Each end of a linear axis needs a soft stop, so 8,000 pieces a year. It sits round a turning 10 mm screw, in a recess 3 deep in the end cap. The recess is 16.8 across at its floor and slightly wider at the mouth. The slide must touch it 7 from that floor, because this sets the stroke. At the motor end it is the ball nut on the slide that touches, and 2 mm further on its flange would strike the cap's metal.

During assembly a 13 mm bearing, already on the screw, has to pass through it. In a fault the slide arrives at 250 mm/s, and with 10 kg on it and the spinning motor the energy is 0.5 J. The axis also finds its zero by pressing gently against this piece, so it must come back to the same length.

The piece must absorb a knock and recover, which suits TPU, injection moulded. It is a plain sleeve 7 long: 3 in the recess, 4 standing free, of which the motor end can use only 2. If it yields 2 mm, 0.5 J means a mean force of 250 N. A soft grade would let the nut through to the metal, so the TPU must be of 95 Shore A, with a modulus of about 45 MPa. On a mean section of 76 mm² and a length of 7 that gives some 490 N/mm, so 0.5 J squeezes it by about 1.4 mm, with a peak near 700 N.

The bore is 13.4, so the 13 mm bearing passes with 0.2 all round. With 16.8 outside, the wall is 1.7 thick. The bore opens and the outside narrows by 0.1 on the radius toward the free end, which is the mould's draft. A 0.4 chamfer at the back leads it into the recess, and its upper edge is the widest rim, where the mould parts. The free end's edges are rounded 0.6. It is bonded in.

The model, in build123d:

```python
"""Buffer."""

from build123d import *

LEAD_IN = 0.4
BUFFER_D = 17
BUFFER_BORE = 13.4
BUFFER_L = 7


def outline(points, plane=Plane.XY):
    """A polygon; a third number rounds that corner."""
    with BuildSketch(plane) as sketch:
        Polygon(*[p[:2] for p in points], align=None)
        for radius in sorted({p[2] for p in points if len(p) > 2}):
            corners = [Vector(p[:2]) for p in points if p[2:] == (radius,)]
            fillet([v for v in sketch.vertices() if any((Vector(v) - c).length < 1e-6 for c in corners)], radius)
    return sketch.sketch


def half_section(*points):
    """An outline of (radius, z) to be revolved."""
    return outline(points, Plane.XZ)


a, b = BUFFER_BORE / 2, BUFFER_D / 2 - 0.1
with BuildPart() as buffer:
    revolve(half_section((a, 0), (b - LEAD_IN, 0), (b, LEAD_IN), (b - 0.1, BUFFER_L, 0.6), (a + 0.1, BUFFER_L, 0.6)), Axis.Z)

result = buffer.part
```
